Two thin nylon shells form a chest-worn controller, and this part must keep dust and splashes out of the joint between them to IP54. Both rims are flat, 2 mm wide and follow one outline, with corners at x ±17, y 52; ±31, 38; ±31, −44; and ±23, −52 mm from the middle; stops hold them 1.3 mm apart, with screws only at x ±23, y 32 and −40. The shells must not bow between those screws, which are up to 72 mm apart, and the joint is opened now and then for repair; 200 are needed a year.

Long gaps between the screws rule out solid rubber: thin nylon walls would bow before they squeezed it. I use self-adhesive closed-cell foam, which closes under a light load and takes up no water.

The sheet is 2 mm thick. In the 1.3 mm gap it is squeezed by 0.7 mm, or 35%, so it still seals where a printed rim is a few tenths low.

The ring follows the shells' outline and is 2 mm wide, the full width of the rims, since a narrower strip would be harder to lay straight and would seal less. Its adhesive holds it on one shell while the other goes on, and it stays there when the joint is opened. The laser cuts it in one piece, so there is no butt joint to leak.

The part in build123d (millimetres):

```python
"""Hand gasket."""

from build123d import *

CUT = Mode.SUBTRACT
WALL = 2
CASE_GASKET_T = 2
HAND_HALF = [(17, 52, 3), (31, 38, 3), (31, -44, 3), (23, -52, 3)]


def raise_(sketch, z0, z1, on=Plane.XY, mode=Mode.ADD):
    extrude(sketch.moved(on.offset(z0).location), amount=z1 - z0, dir=on.z_dir, mode=mode)


def mirrored(half):
    return half + [(-p[0], *p[1:]) for p in reversed(half) if p[0]]


def outline(corners):
    """A sketch through corners (x, y) or (x, y, radius)."""
    with BuildSketch() as sketch:
        Polygon(*[corner[:2] for corner in corners], align=None)
        for x, y, *radius in corners:
            if radius and radius[0]:
                fillet(sketch.vertices().sort_by_distance((x, y, 0))[0], radius[0])
    return sketch.sketch


def hand_outline(inset=0):
    with BuildSketch() as sketch:
        add(outline(mirrored([corner[:2] for corner in HAND_HALF])))
        if inset:
            offset(amount=-inset, kind=Kind.INTERSECTION)
    return sketch.sketch


with BuildPart() as gasket:
    raise_(hand_outline(), 0, CASE_GASKET_T)
    raise_(hand_outline(WALL), 0, CASE_GASKET_T, mode=CUT)

result = gasket.part
```
